A folding landing leg hangs from this fitting under a drone's hub plate. From the leg's pivot, with x outward and z up, the plate's underside is at z = 14 and the M3 bolts of the arm's two clamps come down through it at x = 0 and −40, y = ±16, reaching 6 mm below it. The leg has a fork with an 8 mm gap, cheeks 16 wide and rounded to 8 about the pivot, and a flat floor 16.5 from the pivot, turns on a 5 mm dowel, and carries a sprung 6 mm cross pin, 13 from the pivot when engaged and 19.4 when drawn, that must hold it at 17° outward from straight down and again at 89°; travel must end at both. A hard landing gives 8 N m at the pivot, trying to fold the leg, with about 78 N upward at the foot; 200 a year.

At 13 mm the pin presses with 8,000 / 13 = 615 N, time after time on the same flank, and the bolts pull in threads only 5 mm deep. I choose 7075 for its hardness in both places, and mill it.

A tongue 7.8 thick fills the fork with 0.1 mm to spare each side. Round the pivot it has a radius of 16, just short of the fork's floor. Two notches 6.05 wide, at 17° and 89°, take the pin. Beyond each a horn has a flat face at 16.4 mm, ±0.05, which meets the fork's floor and ends the travel. Level with the floor, at 16.5 mm, the faces would leave the pin no margin: one only 0.03 mm too high would stop the leg before notch and pin line up, the pin couldn't drop home, and a landing might fold the leg. With the 0.1 mm between them the leg can swing 0.1 / 8 = 0.0125 rad, or about 0.7°, past each notch, and the pin drops in as they line up.

Two wings, 8 by 40 and 5 thick, lie under the plate and carry the threads. The landing pulls the inner one down with about 78 × 103 / 40 = 200 N, or 100 N a bolt. The spine between the wings deepens from 5 mm at the inner wing to 12 near the pivot, as the bending grows, and stays below 40 MPa.

The part in CadQuery (millimetres):

```python
"""Leg lug. Origin on the pivot. A wing under each of the arm's two clamps takes the leg's moment; two notches take the latch, and two horns end the leg's travel."""

import math
import cadquery as cq

PLATE = 2
Z_ARM, HUB_GAP = 380, 30
Z_LOWER = Z_ARM - HUB_GAP / 2 - PLATE
CLAMP_AT = (63, 103)
CLAMP_BOLT = 16
LEG_X, Z_LEG, SPLAY, LEG_FOLD = CLAMP_AT[1], 349, 17, 72
LUG_WING, LUG_R, LUG_PLAY, LUG_SPINE, LUG_BLEND = (8, 40, 5), 16, 0.1, (-10, 2), 5.5
FORK_GAP = 8
FORK_R = 8
FORK_FLOOR = 16.5
HORN_GAP = 0.1  # the horns' faces stay this far short of the fork's floor, within 0.05, so that the pin can drop home
DOWEL_D = 5
DOWEL_FIT = 0.03  # tight by this in the fork, free by this in the lug
LATCH_D = 6
LATCH_AT = 13
LATCH_PLAY = 0.05


def turn(point, angle):
    c, s = math.cos(math.radians(angle)), math.sin(math.radians(angle))
    return point[0] * c - point[1] * s, point[0] * s + point[1] * c


LUG_WINGS = [x - LEG_X for x in CLAMP_AT]
LATCH_SLOT = LATCH_D + LATCH_PLAY

(width, _, high), top = LUG_WING, Z_LOWER - Z_LEG
tail = LUG_WINGS[0] - width / 2
down = [turn((-x, HORN_GAP - FORK_FLOOR), SPLAY) for x in (0, FORK_R)]
level = [turn((x, HORN_GAP - FORK_FLOOR), SPLAY + LEG_FOLD) for x in (FORK_R, 0)]
rim = [turn((0, -LUG_R), SPLAY + angle) for angle in (LEG_FOLD, LEG_FOLD / 2, 0)]

lug = (
    cq.Workplane("XZ")
    .moveTo(*rim[0])
    .threePointArc(rim[1], rim[2])
    .polyline(
        [*down, LUG_SPINE, (tail + width, top - high), (tail, top - high), (tail, top), (width / 2, top), *level],
        includeCurrent=True,
    )
    .close()
    .moveTo(0, 0)
    .circle((DOWEL_D + DOWEL_FIT) / 2)
    .extrude(FORK_GAP / 2 - LUG_PLAY, both=True)
    .edges(cq.selectors.NearestToPointSelector((LUG_SPINE[0], 0, LUG_SPINE[1])))
    .fillet(LUG_BLEND)
)

for angle in (SPLAY, SPLAY + LEG_FOLD):
    notch = (
        cq.Workplane("XZ")
        .center(*turn((0, -LATCH_AT - FORK_FLOOR / 2), angle))
        .slot2D(FORK_FLOOR + LATCH_SLOT, LATCH_SLOT, 90 + angle)
        .extrude(FORK_GAP, both=True)
    )
    lug = lug.cut(notch)

wings = (
    cq.Workplane("XY", origin=(0, 0, top - high))
    .pushPoints([(x, 0) for x in LUG_WINGS])
    .box(*LUG_WING, centered=(True, True, False))
)
lug = (
    lug.union(wings)
    .copyWorkplane(cq.Workplane("XY", origin=(0, 0, top)))
    .pushPoints([(x, y) for x in LUG_WINGS for y in (-CLAMP_BOLT, CLAMP_BOLT)])
    .hole(3)  # M3
)

result = lug
```
